Datum: the rear face of the stator's iron, s = 0, on the motor's axis.

- Job: hold and insulate the copper that joins twelve coils, and keep the leads off the rotor.
- Coil tails: 24 wires of 1.5 mm, parallel to the axis, at radii 74.7 and 62.2, ending at s = 16.1. Each tooth, one every 30°, has one of each: seen from behind, the outer tail is 2.7° clockwise of the tooth's middle and the inner one 12.3° anticlockwise.
- Ten flat links, 0.8 thick and 3.2 wide, with 4.4 eyes. Their front faces lie at s = 14.5, on arcs of radius 50, 56, 68.5 and 74.7.
- Three terminals with 4.6 mm barrels at radius 62.2; leads 3.2 across.
- It stands on the coil insulators at s = 1.5, round cheeks that reach radius 76.6 and s = 12.5.
- Housing: 160 across outside; a bearing hub 77 across from s = 16.5.
- A 62 mm bearing passes through during assembly.
- 42 A peak, 130 °C, soldering from the rear.
- 10,000 a year.

All joints are soldered from behind, so every groove opens to the rear. That also lets a two-part mould open along the axis without slides. PBT with 30 % glass, grade V0, insulates and keeps its shape at 130 °C. It melts at about 225 °C, roughly where lead-free solder does, so each joint must be heated only briefly, or its link sinks into the web; try this on the first mouldings.

A 1.5 mm web separates the links from the coils. Above it the grooves are 2 mm deep and 0.4 wider than the links, which drop in freely. Twenty-four blind-side holes would be hard to find with wire ends, so each starts as a 4 mm funnel on the front and narrows to 1.7.

A thin skirt 11.5 long reaches down to the insulators, and their cheeks centre it. The 82 mm bore passes the bearing and clears the hub. Its inner rim stands 1.5 above the rear face as a fence for the leads.

Behind each terminal, two prongs 2.9 apart grip the 3.2 mm lead, so a light tug along it doesn't reach the solder. They are straight and hold by friction alone: a pull to the rear lifts the lead out, so it must be held down at the prongs while it is drawn into the housing.

The part in FreeCAD (millimetres):

```python
"""Link carrier. All links and terminals lie in grooves of its rear face, where they are soldered in the open; funnels lead the tails in.

Its skirt is centred by the end insulators' cheeks, and its web keeps the leads off the rotor.
z = 0 is the web's front face, at s = 13; z runs rearward, and x through the middle of a tooth."""

import math
import FreeCAD as App
import Part
from FreeCAD import Vector

SET_ANGLE = 157
CRIMP_D = 4.6
TEETH = 12
STACK_Z0 = 34.5
STACK_L = 75
STACK_Z1 = STACK_Z0 + STACK_L
TOOTH_STEP = 360 / TEETH
STATOR_TURN = SET_ANGLE % TOOTH_STEP
SEAT_T = 1.5
START_TAIL = Vector(74.6, -3.5, 0)
END_TAIL = Vector(60.8, 13.3, 0)
CARRIER_Z, CARRIER_D, CARRIER_BORE, CARRIER_T, CARRIER_WALL = 122.5, 157, 82, 3.5, 1.5
LINK_W = 3.2
EYE_D = 4.4
LINK_HOLE = 1.7
LINK_PLAY = 0.4
OUTER_TRACK_R, INNER_TRACK_R, STAR_TRACK_R = 68.5, 56, 50
LEAD_D = 3.2
CHANNEL_ARC = 17.5
FORK_ARC = 23
FORK_T, FORK_W, FORK_H, FORK_PINCH = 1.6, 3.5, 4.5, 0.3

ORIGIN, Z_AXIS = Vector(0, 0, 0), Vector(0, 0, 1)
GROOVE_DEPTH = CARRIER_T - CARRIER_WALL


def polar(r, angle):
    return Vector(r * math.cos(math.radians(angle)), r * math.sin(math.radians(angle)), 0)


def turned(*corners):
    """A solid of revolution about z, from the (r, z) corners of its section."""
    points = [Vector(r, 0, z) for r, z in corners]
    return Part.Face(Part.makePolygon(points + points[:1])).revolve(ORIGIN, Z_AXIS, 360)


def arc_groove(r, start, arc, width):
    """A groove along an arc about z, with round ends."""
    end = start + arc
    edges = [Part.makeCircle(r + width / 2, ORIGIN, Z_AXIS, start, end),
             Part.makeCircle(width / 2, polar(r, end), Z_AXIS, end, end + 180),
             Part.makeCircle(r - width / 2, ORIGIN, Z_AXIS, start, end),
             Part.makeCircle(width / 2, polar(r, start), Z_AXIS, start + 180, start + 360)]
    return Part.Face(Part.Wire(edges)).extrude(Vector(0, 0, GROOVE_DEPTH))


def rounded_rectangle(length, width, radius, z):
    arcs = []
    for i, (sx, sy) in enumerate(((1, 1), (-1, 1), (-1, -1), (1, -1))):
        centre = Vector(sx * (length / 2 - radius), sy * (width / 2 - radius), z)
        arcs.append(Part.makeCircle(radius, centre, Z_AXIS, 90 * i, 90 * (i + 1)))
    edges = []
    for arc, following in zip(arcs, arcs[1:] + arcs[:1]):
        edges += [arc, Part.makeLine(arc.valueAt(arc.LastParameter), following.valueAt(following.FirstParameter))]
    return Part.Wire(edges)


START_ANGLE, END_ANGLE = (math.degrees(math.atan2(tail.y, tail.x)) for tail in (START_TAIL, END_TAIL))
STAR_TEETH, PHASE_TEETH, LEAD_TEETH = (0, 4, 8), (1, 7), (6, -2, 2)
COIL_LINK = [(START_TAIL.Length, 0, 1)], [], [(START_TAIL.Length, k) for k in (0, 1)]
PHASE_LINK = ([(OUTER_TRACK_R, 1, 4.5), (INNER_TRACK_R, 4.5, 7)],
              [(1, END_TAIL.Length, OUTER_TRACK_R), (4.5, INNER_TRACK_R, OUTER_TRACK_R), (7, INNER_TRACK_R, END_TAIL.Length)], [(END_TAIL.Length, k) for k in PHASE_TEETH])
STAR_LINK = [(STAR_TRACK_R, 0, 8)], [(k, STAR_TRACK_R, END_TAIL.Length) for k in STAR_TEETH], [(END_TAIL.Length, k) for k in STAR_TEETH]
LEADS = [(STATOR_TURN + END_ANGLE + tooth * TOOTH_STEP, sense) for tooth, sense in zip(LEAD_TEETH, (1, -1, -1))]


def eyes(link):
    return [polar(r, tooth * TOOTH_STEP) for r, tooth in link[2]]


def link_groove(link, play=0):
    arcs, spokes, _ = link
    width = LINK_W + play
    pieces = [arc_groove(r, first * TOOTH_STEP, (last - first) * TOOTH_STEP, width) for r, first, last in arcs]
    # Each spoke ends in the round end of an arc, in a track or in an eye
    for tooth, r0, r1 in spokes:
        spoke = Part.makeBox(r1 - r0, width, GROOVE_DEPTH, Vector(r0, -width / 2, 0))
        pieces.append(spoke.rotated(ORIGIN, Z_AXIS, tooth * TOOTH_STEP))
    for eye in eyes(link):
        pieces.append(Part.makeCylinder((EYE_D + play) / 2, GROOVE_DEPTH, eye))
    return pieces[0].multiFuse(pieces[1:]).removeSplitter()


CARRIER_SKIRT = CARRIER_Z - STACK_Z1 - SEAT_T
FUNNEL_D = 4

r0, r1, wall = CARRIER_BORE / 2, CARRIER_D / 2, CARRIER_WALL
funnel = turned((0, 0), (FUNNEL_D / 2, 0), (LINK_HOLE / 2, wall - 0.4), (LINK_HOLE / 2, wall), (0, wall))
part = turned((r0, 0), (r1 - wall, 0), (r1 - wall + 0.2, -CARRIER_SKIRT), (r1 - 0.2, -CARRIER_SKIRT), (r1, 0), (r1 - 0.05, CARRIER_T),
              (r0 + wall + 0.2, CARRIER_T), (r0 + wall + 0.1, CARRIER_T + 1.5), (r0 + 0.15, CARRIER_T + 1.5))

coil_groove = link_groove(COIL_LINK, LINK_PLAY)
phase_groove = link_groove(PHASE_LINK, LINK_PLAY)
grooves = [coil_groove.rotated(ORIGIN, Z_AXIS, START_ANGLE + i * 2 * TOOTH_STEP) for i in range(TEETH // 2)]
grooves += [phase_groove.rotated(ORIGIN, Z_AXIS, END_ANGLE + i * 120) for i in range(3)]
grooves.append(link_groove(STAR_LINK, LINK_PLAY).rotated(ORIGIN, Z_AXIS, END_ANGLE))
for tail, sense in LEADS:
    grooves.append(arc_groove(END_TAIL.Length, tail - STATOR_TURN + min(0, sense * CHANNEL_ARC), CHANNEL_ARC, CRIMP_D + 2 * LINK_PLAY))
part = part.cut([groove.translated(Vector(0, 0, wall)) for groove in grooves])

part = part.cut([funnel.translated(tail).rotated(ORIGIN, Z_AXIS, tooth * TOOTH_STEP)
                 for tooth in range(TEETH) for tail in (START_TAIL, END_TAIL)])

# A fork grips each lead behind its terminal
inset = FORK_H * math.tan(math.radians(1))
prong = Part.makeLoft([rounded_rectangle(FORK_T, FORK_W, 0.6, CARRIER_T),
                       rounded_rectangle(FORK_T - 2 * inset, FORK_W - 2 * inset, 0.6 - inset, CARRIER_T + FORK_H)], True, True)
prongs = []
for tail, sense in LEADS:
    for side in (-1, 1):
        r = END_TAIL.Length + side * (LEAD_D - FORK_PINCH + FORK_T) / 2
        prongs.append(prong.translated(Vector(r, 0, 0)).rotated(ORIGIN, Z_AXIS, tail - STATOR_TURN + sense * FORK_ARC))

result = part.multiFuse(prongs).removeSplitter()
Part.show(result)
```
